Two upright spaces flank the battery at the stern of a survey vehicle. Each needs a buoyant wall that gives at least 4.5 N in fresh water, at up to 100 m, and also props up a large float above it.

Datum: the deck rail's top face and axis. The part rests on two pads, 20 mm wide fore and aft, 12 mm above the rail. Its upper face must lie 148 mm above the rail. Two M5 studs rise from the pads through it to the upper float. They stand 130 mm apart, 12 mm inboard of the rail's axis. A post stands 55 mm behind the aft stud, and the bail's leg 122 mm ahead of the forward one. Stay inside the rail's outer side, 10 mm outboard of its axis. Ten a year.

Pads and upper float fix the height: 148 - 12 = 136 mm. Length and thickness are mine. Closed-cell foam at 240 kg/m³ lifts 0.76 kg a litre, so 4.5 N needs 0.6 litres.

I make it 228 mm long and 24 thick. That is 0.72 litres after holes and rounding, and 5.4 N. The aft end stops 9 mm short of the post. Across its thickness the block is centred on the studs, so its outer face lies on the rail's axis, well inside the limit.

Two 7 mm holes run the full height for the M5 studs, with 8.5 mm of foam on each side. They need no counterbores, since the studs are tightened on the upper float. The block is routed flat. Its corners are rounded 7 mm and its edges 5, then it is painted.

CAD program (OpenSCAD, mm):

```openscad
// Stern float, drawn lying on a broad face, whose middle is the origin.
//
// x runs aft, y up and z across the vehicle; the rail's top face is at y = -80.

$fn = 96;
eps = 0.1;

RAIL = 20;
HALF = RAIL / 2;
DECK_Z = 150;
DECK_TOP = DECK_Z + HALF;
FLOAT_EDGE = 5;
FLOAT_CORNER = 7;
FLOAT_HOLE = 7;
LUG_T = 12;
SILL_Z = DECK_TOP + LUG_T;
STERN_FLOAT = [[96, 120], [628, 856], [SILL_Z, 308]];
STERN_SCREW_YS = [680, 810];

function middle(spans) = [for (span = spans) (span[0] + span[1]) / 2];

function extent(spans) = [for (span = spans) span[1] - span[0]];

// An upright corner post with its top and bottom rims rounded.
module corner_post(thickness) {
    rotate_extrude()
        intersection() {
            square([FLOAT_CORNER + eps, thickness]);
            offset(r = FLOAT_EDGE)
                translate([-FLOAT_CORNER, FLOAT_EDGE])
                    square([2 * FLOAT_CORNER - FLOAT_EDGE, thickness - 2 * FLOAT_EDGE]);
        }
}

module foam_block(length, width, thickness, edge_holes = []) {
    difference() {
        hull()
            for (sx = [-1, 1], sy = [-1, 1])
                translate([sx * (length / 2 - FLOAT_CORNER), sy * (width / 2 - FLOAT_CORNER), 0])
                    corner_post(thickness);
        for (x = edge_holes)
            translate([x, 0, thickness / 2])
                rotate([90, 0, 0])
                    cylinder(d = FLOAT_HOLE, h = width + 2 * eps, center = true);
    }
}

size = extent(STERN_FLOAT);

foam_block(
    length = size[1],
    width = size[2],
    thickness = size[0],
    edge_holes = [for (y = STERN_SCREW_YS) y - middle(STERN_FLOAT)[1]]
);
```
